We need the standing ring of a small ball bearing, 2,000,000 a year. Take the ring's axis and mid-width plane as datum.

- **Housing:** H7 bore for a 37 mm outside (+0/-0.011), with a shoulder 31.4 mm inside and a corner fillet of up to 1 mm. Bearing width is 12 mm.
- **Balls:** six, 7.938 mm in diameter, centred on the mid-plane on a 24.5 mm pitch circle. Allow 0.005 mm of diametral play at this ring.
- **Cage:** 28.4 mm outside diameter, floating up to 0.4 mm radially. It must not touch.
- **Inner ring:** 19.4 mm shoulders. It is pushed 4 mm aside while the balls drop in; once centred, it must trap them.
- **Shields:** a later version snaps a sheet shield into each face, inside the width. Its size will follow yours.

The heaviest ball presses with 3.5 kN. Thrust reaches 2.1 kN either way. It runs in clean oil or grease at up to 110 °C.

Contact at up to 3.5 kN a ball calls for hard, clean steel: 100Cr6 at 62 HRC. The ring is hot forged, turned in two chuckings, hardened, ground on faces, outside and raceway, then honed.

The raceway's bottom is 24.5 + 7.938 + 0.005 = 32.443 mm in diameter. Its 4.2 mm radius is 0.529 of the ball, inside the 0.53 on which ISO ratings rest. Equal shoulders at 29.9 mm take thrust both ways and clear the cage by 0.75 mm, or 0.35 mm after float. They leave 5.25 mm to the centred inner ring, which traps the balls, and 9.25 mm when it is aside.

Each face has a shield recess, 32 mm at the mouth and 1.2 mm deep, undercut behind a 0.3 mm lip. A 0.4 mm root radius avoids a sharp corner that could crack in the quench.

The outside corners have a 1 mm radius and a 10° lead-in cone. The 8 mm straight seat between them backs the whole 6 mm raceway.

CAD program (CadQuery, mm):

```python
"""Outer ring."""

import cadquery as cq
from math import radians, tan

OUTSIDE = 37
WIDTH = 12
CORNER_R = 1
LEAD_IN = 2  # length of the cone between each corner and its seat
LEAD_ANGLE = 10
EDGE = 0.15  # chamfer on the shoulders
BALL_D = 7.938  # 5/16 inch, ISO 3290 grade G10
PITCH_D = 24.5  # midway between the bearing's 12 mm bore and its outside
CLEARANCE = 0.01  # radial play, ISO 5753 class CN, set by matching graded balls to gauged rings
OUTER_RACE_D = PITCH_D + BALL_D + CLEARANCE / 2
OUTER_RACE_R = 4.2
OUTER_SHOULDER = 29.9
RECESS_D = 32
RECESS_DEPTH = 1.2
LIP = 0.3
LIP_EDGE = 0.1  # chamfer that leads a shield in
UNDERCUT_ANGLE = 40  # behind the lip
UNDERCUT_R = 0.4
FACE = WIDTH / 2
LEAD_DROP = LEAD_IN * tan(radians(LEAD_ANGLE))
UNDERCUT = (RECESS_DEPTH - LIP) * tan(radians(UNDERCUT_ANGLE))


def corner_at(point):
    return cq.selectors.NearestToPointSelector((*point, 0))


seat, mouth, shoulder, ledge = OUTSIDE / 2, RECESS_D / 2, OUTER_SHOULDER / 2, FACE - RECESS_DEPTH
corner, lip, root, edge = (seat - LEAD_DROP, FACE), (mouth, FACE), (mouth + UNDERCUT, ledge), (shoulder, ledge)
section = (
    cq.Sketch()
    .polygon(
        [
            (seat, 0),
            (seat, FACE - LEAD_IN),
            corner,
            lip,
            (mouth, FACE - LIP),
            root,
            edge,
            (shoulder, 0),
            (seat, 0),
        ]
    )
    .vertices(corner_at(corner))
    .fillet(CORNER_R)
    .reset()
    .vertices(corner_at(root))
    .fillet(UNDERCUT_R)
    .reset()
    .vertices(corner_at(lip))
    .chamfer(LIP_EDGE)
    .reset()
    .vertices(corner_at(edge))
    .chamfer(EDGE)
    .reset()
)

race = (
    cq.Workplane("XZ")
    .center(OUTER_RACE_D / 2 - OUTER_RACE_R, 0)
    .circle(OUTER_RACE_R)
    .revolve(
        360,
        (OUTER_RACE_R - OUTER_RACE_D / 2, 0, 0),
        (OUTER_RACE_R - OUTER_RACE_D / 2, 1, 0),
    )
)

ring = (
    cq.Workplane("XZ")
    .placeSketch(section)
    .revolve(360, (0, 0, 0), (0, 1, 0))
    .mirror("XY", union=True)  # the underside equals the top
    .cut(race)
)

result = ring
```
